A strut links the tilting column of a standing robot to its saddle arm, pin to pin 247 mm. We need the middle piece that joins its two eye bolts.

Both are M12 with 25 mm eyes. Measured from the upper pin, the upper bolt's tip lies at 50 mm and its thread covers the last 34 mm. The lower bolt, measured from its own pin, is 90 mm long with 45 mm of thread. Each bolt carries a 6 mm thick locknut that tightens against your piece. The length should be adjustable at assembly, to take up welding tolerance.

The strut works in tension only: 3.5 kN with the user seated, 4.9 kN when a 100 kg user sits on the saddle's rear edge. It stands in sight, indoors. One per robot, 1,000 a year.

At 4.9 kN an M12 thread sees 4,900 / 84 = 58 MPa, so tension is easy and the piece is shaped by thread engagement and adjustment. I take 25 mm round S355 bar, flush with the eyes, face it to 156 mm and tap both ends M12. It is powder coated, as it stands in sight.

The body starts 28 mm from the upper pin, which leaves room for the locknut behind the eye. That puts 22 mm of the upper bolt and 27 mm of the lower one inside. The threads are 30 mm deep, over core holes of 36 mm, so both bolts can still go further in. Both ends have right-hand threads, so length is set by turning an eye bolt half a turn at a time, 0.875 mm a step, before the pins go in. The ends have 1.5 mm chamfers.

The model, in OpenSCAD:

```openscad
// Strut body. It lies along z with its middle at the origin, 106 mm from the upper pin; +z points to the lower pin.

$fn = 96;
eps = 0.01;

SIDES = [-1, 1];  // the upper pin's end, the lower pin's end

STRUT_D = 25;
STRUT_BODY = [28, 184];  // the body lies so far from the upper pin
STRUT_THREAD = 30;
STRUT_BODY_L = STRUT_BODY[1] - STRUT_BODY[0];
CHAMFER = 1.5;

// A hole along the axis, from the end on side s into the body.
module drill(d, s, depth) {
    translate([0, 0, s * (STRUT_BODY_L - depth + eps) / 2])
        cylinder(d = d, h = depth + eps, center = true);
}

// The round bar with both of its ends chamfered.
module bar() {
    r = STRUT_D / 2;
    z = STRUT_BODY_L / 2;
    rotate_extrude()
        polygon([
            [0, -z],
            [r - CHAMFER, -z],
            [r, -z + CHAMFER],
            [r, z - CHAMFER],
            [r - CHAMFER, z],
            [0, z]
        ]);
}

module body() {
    difference() {
        bar();
        for (s = SIDES) {
            drill(12, s, STRUT_THREAD);
            drill(10.2, s, STRUT_THREAD + 6);
        }
    }
}

body();
```
